- Hangs one wheel's fixed axle under a robot's frame.
- Datum: axle line at the tyre's middle; x fore and aft, to the right as seen from outside the wheel, y up, z inward.
- Frame underside: y 60. Two cross members start at z 78, with 6.2 mm slots at x ±26 and ±46, through holes at x ±46, z 141, and connector screws to be reached at x ±46, z 102.
- The 20 mm axle must drop out downward.
- Its clamp block, 50 wide and 45 long, sits in the inner corner, with a 6 mm chamfer toward the bend; M6 threads at x ±14, y 33 and x ±9, z 92.
- Brake caliper foot at z 55: M5 at x 30, y 12 and −18. Its lever lies just behind, at z 57 to 61: a 16 mm hub that turns at x 44, y 30, and a 9 mm arm that hangs by x 55, y −22 to x 47, y −36 and swings up to 15° toward the axle.
- Load: 630 N up and 440 N sideways at the floor, y −100; at most double.
- 80 a year, indoors.

Wheel load and side force both try to peel the inner end off the frame. About the members' ends, the two inner screws carry (630 × 78 + 440 × 160)/63 = 1.9 kN together, so they use the through holes. The outer two only need slot nuts.

An angle of 5 mm S355MC, cut by laser and bent once, does the job. The peel lifts the 120 mm wide flange off the clamp block as far as the heads of the block's screws, which end at z 97, so it bends over 44 mm: 83.5 N m on 500 mm³ is 167 MPa, and at most 334 with the load doubled, still under the steel's 355. A 4 mm sheet would reach about 520 MPa and yield.

The bend's inside radius is 5 mm, so it ends 1 mm short of the corners of the clamp block's 6 mm chamfer, and the block seats on both faces. A radius of 7.5 mm would run 0.15 mm into those corners. The tighter bend is why the steel is S355MC, which is rolled for cold bending and takes this radius at 5 mm thick.

The upright has a 22 mm slot, open below, for the axle, and a relief, open to one edge, for the caliper's lever. Two 6 mm holes let a key reach the connector screws. Three reamed holes take dowels that sit in the members' slots and set the wheel's toe. Powder coating protects the steel; the dowel holes are plugged for it, since it would close them to the dowels.

The model, in build123d:

```python
"""Wheel bracket. Here z runs outward, so the brief's z values are negative; x and y are the brief's."""

from build123d import *

WIDTH = 550
UNDERSIDE = 160
PROFILE = 20
HALF = PROFILE / 2
CROSS_RAIL = WIDTH - 2 * PROFILE
ANCHOR_SET = 24
CLEAR = {3: 3.4, 4: 4.5, 5: 5.5, 6: 6.6, 8: 9}
WHEEL_Y = 333
TYRE_R = 100
BRACKET_FACE, BRACKET_THICK, BRACKET_R, BRACKET_X, BRACKET_DROP, BRACKET_CORNER = -55, 5, 5, (-64, 56), 26, 8  # the bend's inside radius clears the clamp block's 6 mm chamfer
BRACKET_FOOT, BRACKET_SHOULDER = (-52, 36), 35
BRACKET_REACH, BRACKET_AXLE_SLOT, SLOT_BOLT_Z, THROUGH_BOLT_Z, BRACKET_KEY_HOLE = -153, 22, -88, -141, 6
DOWEL_HOLE = 5.98
DOWEL_Z = (-81, -141)
BRACKET_TOP = UNDERSIDE - TYRE_R
BLOCK_FACE_BOLTS = [(-14, 33), (14, 33)]
BLOCK_TOP_BOLTS = [(-9, -92), (9, -92)]
ARM_PIVOT = (44, 30)
ARM_HUB = 16
CALIPER_BOLTS = [(30, 12), (30, -18)]
MEMBER_OFFSET = 36
MEMBER_BOLT_X, MEMBER_DOWEL_X = MEMBER_OFFSET + HALF, MEMBER_OFFSET - HALF


def level(z):
    return Plane.XY.offset(z)


def bent(points, thickness, radius):
    """The edge of a bent sheet, from the corners of its middle line."""
    with BuildSketch() as shape:
        with BuildLine():
            middle = FilletPolyline(*points, radius=radius + thickness / 2)
            ends = [middle @ t for t in (0, 1)]
        path = Wire(middle.edges())
        sides = [path.offset_2d(thickness / 2, side=side, closed=False) for side in (Side.LEFT, Side.RIGHT)]
        tips = [[min((w @ 0, w @ 1), key=lambda p: (p - end).length) for w in sides] for end in ends]
        make_face([*sides[0].edges(), *sides[1].edges(), *[Edge.make_line(*tip) for tip in tips]])
    return shape.sketch


SLOT_BOLTS, THROUGH_BOLTS = [[(x, z) for x in (-MEMBER_BOLT_X, MEMBER_BOLT_X)] for z in (SLOT_BOLT_Z, THROUGH_BOLT_Z)]
BRACKET_BOLTS = SLOT_BOLTS + THROUGH_BOLTS
BRACKET_KEY_HOLES = [(x, CROSS_RAIL / 2 - ANCHOR_SET - WHEEL_Y) for x in (-MEMBER_BOLT_X, MEMBER_BOLT_X)]  # to the members' anchor screws
DOWELS = [(MEMBER_DOWEL_X, z) for z in DOWEL_Z] + [(-MEMBER_DOWEL_X, DOWEL_Z[0])]  # in the members' slots: two set the toe, one spaces the pair


def bracket_outline(top):
    """The upright from its foot up to that height: slotted so that the axle drops out, and cut back for the caliper's lever."""
    (front, rear), (toe, heel), relief = BRACKET_X, BRACKET_FOOT, ARM_HUB + 2
    with BuildSketch() as shape:
        Polygon((toe, -BRACKET_DROP), (heel, -BRACKET_DROP), (heel, ARM_PIVOT[1]), (rear, ARM_PIVOT[1]), (rear, top), (front, top), (front, BRACKET_SHOULDER), align=None)
        fillet(shape.vertices().group_by(Axis.Y)[0], BRACKET_CORNER)
        SlotCenterPoint((rear, ARM_PIVOT[1]), ARM_PIVOT, relief, mode=Mode.SUBTRACT)
        SlotCenterPoint((0, -BRACKET_DROP), (0, 0), BRACKET_AXLE_SLOT, mode=Mode.SUBTRACT)
    return shape.sketch


upright, top = BRACKET_FACE - BRACKET_THICK / 2, BRACKET_TOP - BRACKET_THICK / 2
with BuildPart() as part:
    edge = bent([(-BRACKET_DROP, upright), (top, upright), (top, BRACKET_REACH)], BRACKET_THICK, BRACKET_R)
    extrude(Plane.YZ * edge, amount=-BRACKET_X[0], both=True)
    extrude(level(BRACKET_REACH) * bracket_outline(BRACKET_TOP), amount=BRACKET_FACE - BRACKET_REACH, mode=Mode.INTERSECT)
    fillet(part.edges().filter_by(Axis.Y).group_by(Axis.Z)[0], BRACKET_CORNER)
    with BuildSketch(level(BRACKET_FACE)):
        with Locations(*BLOCK_FACE_BOLTS):
            Circle(CLEAR[6] / 2)
        with Locations(*CALIPER_BOLTS):
            Circle(CLEAR[5] / 2)
    extrude(amount=-BRACKET_THICK, mode=Mode.SUBTRACT)
    with BuildSketch(Plane.XZ.offset(-BRACKET_TOP)):
        for spots, diameter in ((BRACKET_BOLTS, CLEAR[5]), (BLOCK_TOP_BOLTS, CLEAR[6]), (BRACKET_KEY_HOLES, BRACKET_KEY_HOLE), (DOWELS, DOWEL_HOLE)):
            with Locations(*spots):
                Circle(diameter / 2)
    extrude(amount=BRACKET_THICK, mode=Mode.SUBTRACT)

result = part.part
```
